- Purpose: swing inside a milling arbor and absorb its vibration. It should weigh at least 1.6 kg.
- Cavity: 40.1 mm bore, 106 mm long. The mass needs 0.5 mm of travel to every side and 0.5 mm clear at each end.
- A 12 mm coolant tube runs along the axis and must never be touched as the mass swings. It is only plugged into a seat with an O-ring at each end, and for overhaul it is drawn out before the mass.
- Radial springs: six O-rings 35 x 3 mm, each squeezed 0.45 mm against the bore. Tuning may call for up to three more.
- End springs: one O-ring 25 x 2.65 mm at each end, squeezed 0.4 mm against the cavity's flat end.
- Speed 8,000 rpm; dry, under 100 °C.
- For overhaul it is pulled out through one end of the cavity, with nothing to grip at its side.
- 1,500 are needed each year.

A steel mass in this room weighs under 0.8 kg, so I use sintered tungsten heavy alloy: about 98 cm³ at 18 g/cm³ gives 1.8 kg. The rod is turned one half at a time, and both ends are alike.

The travel sets 39.1 mm across and 105 mm long. A 14 mm bore leaves 0.5 mm to the tube at full swing.

Groove roots are 35 mm, so the rings lie unstretched and the bore squeezes them 15%. At 4 mm wide, each groove is 69% full when centred, which leaves the rubber room to bulge. Three grooves at each end, 30 to 42 mm from the middle, resist rocking; three spares lie at the middle.

A recess 30 mm across and 1.75 mm deep in each end grips the end ring by its outside. The bore is tapped M16 at both ends, so once the coolant tube is out of the way, a screw can draw the mass out.

The model, in build123d:

```python
"""Damper mass. Both ends are alike."""

from build123d import *

EDGE = 0.5  # broken edges
SUPPORT_ID, SUPPORT_CORD, SUPPORT_GROOVE_W = 35, 3, 4  # metric O-ring
SUPPORT_Z, SPARE_Z = (-42, -36, -30, 30, 36, 42), (-6, 0, 6)
SQUEEZE, STROKE, END_GAP = 0.45, 0.5, 0.5  # of each ring; the mass's room to either side and at each end
CAVITY_D, FLOOR_Z, ROOF_Z = SUPPORT_ID + 2 * (SUPPORT_CORD - SQUEEZE), 25, 131
MASS_D = CAVITY_D - 2 * STROKE
MASS_L = ROOF_Z - FLOOR_Z - 2 * END_GAP
MASS_BORE = 14
PULLER_D = 16
PULLER_L = 14
BUFFER_CORD = 2.65
BUFFER_SQUEEZE = 0.4
RECESS_D = 30
RECESS_L = BUFFER_CORD - BUFFER_SQUEEZE - END_GAP


def rim(piece, d, z):
    """The circular edge of diameter d at height z."""
    circles = piece.edges().filter_by(GeomType.CIRCLE)
    return circles.filter_by(lambda e: abs(2 * e.radius - d) < 1e-3 and abs(e.arc_center.Z - z) < 1e-3)


with BuildPart() as mass:
    with BuildSketch(Plane.XZ) as section:
        with Locations((MASS_BORE / 2, 0)):
            Rectangle((MASS_D - MASS_BORE) / 2, MASS_L, align=(Align.MIN, Align.CENTER))
        chamfer(section.vertices(), EDGE)
        with Locations(*[(MASS_D / 2, z) for z in SUPPORT_Z + SPARE_Z]):
            Rectangle(MASS_D - SUPPORT_ID, SUPPORT_GROOVE_W, mode=Mode.SUBTRACT)
        with Locations((0, -MASS_L / 2), (0, MASS_L / 2)):
            Rectangle(RECESS_D, 2 * RECESS_L, mode=Mode.SUBTRACT)
            Rectangle(PULLER_D, 2 * PULLER_L, mode=Mode.SUBTRACT)
    revolve(axis=Axis.Z)
    chamfer(rim(mass, PULLER_D, MASS_L / 2 - RECESS_L) + rim(mass, PULLER_D, RECESS_L - MASS_L / 2), EDGE)

result = mass.part
```
